The underside of a robot's foot is closed by a 2 mm aluminium plate, 142 mm across, and needs a seal to IP54. The plate sits in a recess against a flat machined ledge that runs from about 125 to 142.6 mm in diameter. Eight M2.5 screws on a 133 mm circle, the first at 22.5°, pull it up from below. With the screws tight, 0.8 mm is left between plate and ledge. There is no pressure, only dust, splashes and some oil from nearby machines. The plate comes off for service and must seal again afterwards. We build 500 a year.

Oil rules out cheap EPDM, so I use NBR, as closed-cell foam 1.5 mm thick. Solid NBR sheet 1 mm thick would be squeezed by 20% in the 0.8 mm gap. That would do for a machined ledge, but solid rubber bows a 2 mm plate between screws 51 mm apart. Even if it slips freely it takes 4.5 MPa x 0.2 = 0.9 MPa, or 7.2 N per mm of rim. Under all of that a strip of the plate 16 mm wide would bow by 7.2 x 51^4 / (384 x 70,000 x 10.7) = 0.17 mm. The rubber lets off as the plate bows, so it settles near 0.17 / (1 + 0.17 / 0.2) = 0.09 mm, about half of the 0.2 mm squeeze. Gripped by friction, a ring 8 mm wide is some ten times as stiff. To squeeze it evenly asks more than M2.5 screws bear, and the plate settles near 1.7 / (1 + 1.7 / 0.2) = 0.18 mm, nearly all of the squeeze.

So a solid ring can leak between the screws. The gap squeezes the foam by 47% at about 0.15 MPa, and the plate bows by only 0.03 mm.

The ring runs from 126 to 142 mm in diameter, so nearly the whole ledge carries it. Its eight holes are 2.9 mm, clear of the M2.5 threads, and leave about 2 mm of rubber on the inside and 3 mm on the outside. It is a flat shape, so it is knife cut from sheet and needs no tool; NBR foam often holds PVC, which gives off acid fumes under a laser. Nothing but the screws sets the squeeze, and foam resists too little for a torque to show it. They go in with thread locker and are turned until the plate lies 0.5 mm inside the foot, whose recess is 3.3 mm deep.

The part in CadQuery (millimetres):

```python
"""Base gasket."""

import cadquery as cq

CLEAR = {2.5: 2.9}
BASE = dict(room=63, plate=71, plate_screws=(133, 8))
FLAT_GASKET = dict(free=1.5)  # closed-cell NBR foam; solid rubber would bow the plate

screw_circle, screw_count = BASE["plate_screws"]

gasket = (
    cq.Workplane("XY")
    .circle(BASE["plate"])
    .circle(BASE["room"])
    .polarArray(screw_circle / 2, 22.5, 360, screw_count)
    .circle(CLEAR[2.5] / 2)
    .extrude(FLAT_GASKET["free"])
)

result = gasket
```
